- Locks a swinging sleeve that holds a worm in mesh. The worm tries to turn the sleeve with 3.0 N m; the screw must press it against a fixed stop.
- Datum: the top of the housing, which has a vertical M12 thread 17 mm deep.
- The sleeve's axis is 41.5 mm below the datum and passes 3 mm to one side of the screw's axis, the side away from the dimple's point. Under the screw its radius is 25.5 mm.
- In the locked position the sleeve offers a 90 degree conical dimple. The cone's point would lie 22.5 mm below the datum and 1.5 mm to one side of the screw's axis; a flat floor, 5 mm wide, closes it there.
- Two turns must free the sleeve.
- Worked by hand with a 6 × 40 mm cross bar, at no more than 100 N. The bar needs finger room above the housing.
- Coolant and chips; 600 a year.

The dimple is 1.5 mm off the screw's line, so a 90 degree cone on the screw touches one flank only and pushes the sleeve sideways. At 45 degrees the side force equals the screw's force, friction aside. It acts about 24 mm from the sleeve's axis, so 3.0 N m needs 3,000 / 24 = 125 N. A 100 N push 20 mm out on the bar gives roughly 2,000 / (0.2 × 12) = 830 N.

The cone ends in a 3 mm tip, 3 mm above the dimple's floor, so the flank carries the load. Two turns lift it 3.5 mm, just clear of the sleeve.

The shank is 30 mm long. Locked, the head stands 10.5 mm above the housing, which leaves room for fingers under the bar. About 15 mm of thread is then engaged.

The 15.5 mm head leaves 4.75 mm beside the cross hole, which is 0.03 mm tight on the bar. The screw is turned from C45, which allows the cone to be hardened, and blackened.

The model, in build123d:

```python
"""Lock screw. z = 0 is the underside of the head, 10.5 mm above the top of the housing when locked; z points up."""

from build123d import *

EDGE = 0.5
PIN_TIGHT = 0.03
RELIEF_W = 3
LOCK_HEAD_D, LOCK_HEAD_H, LOCK_RELIEF, BAR_D, BAR_L = 15.5, 15, 9.5, 6, 40
LOCK_L = 30
LOCK_TIP_D = 3
LOCK_CONE = (12 - LOCK_TIP_D) / 2


def half_section(*corners):
    """Half a turned section through (diameter, z) corners; a third number chamfers that corner, or rounds it if negative."""
    with BuildSketch(Plane.XZ) as section:
        Polygon(*[(d / 2, z) for d, z, *_ in corners], align=None)
        for d, z, size in (corner for corner in corners if len(corner) == 3):
            (chamfer if size > 0 else fillet)(section.vertices().sort_by_distance((d / 2, z, 0))[0], abs(size))
    return section.sketch


def drill(d, depth, at, way):
    """Cuts a hole from a point along a direction."""
    add(Solid.make_cylinder(d / 2, depth, Plane(at, z_dir=way)), mode=Mode.SUBTRACT)


def stud_section(d, length, relief=None, lead=1):
    """A shank below z = 0, with a thread relief under the shoulder if its diameter is given."""
    neck = [(d, -RELIEF_W), (relief, -RELIEF_W), (relief, 0)] if relief else [(d, 0)]
    return half_section((0, -length), (d, -length, lead), *neck, (0, 0))


with BuildPart() as screw:
    revolve(half_section((0, 0), (LOCK_HEAD_D, 0, EDGE), (LOCK_HEAD_D, LOCK_HEAD_H, 1), (0, LOCK_HEAD_H)), Axis.Z)
    revolve(stud_section(12, LOCK_L, LOCK_RELIEF, LOCK_CONE), Axis.Z)
    drill(BAR_D - PIN_TIGHT, BAR_L, (-BAR_L / 2, 0, LOCK_HEAD_H / 2), (1, 0, 0))

result = screw.part
```
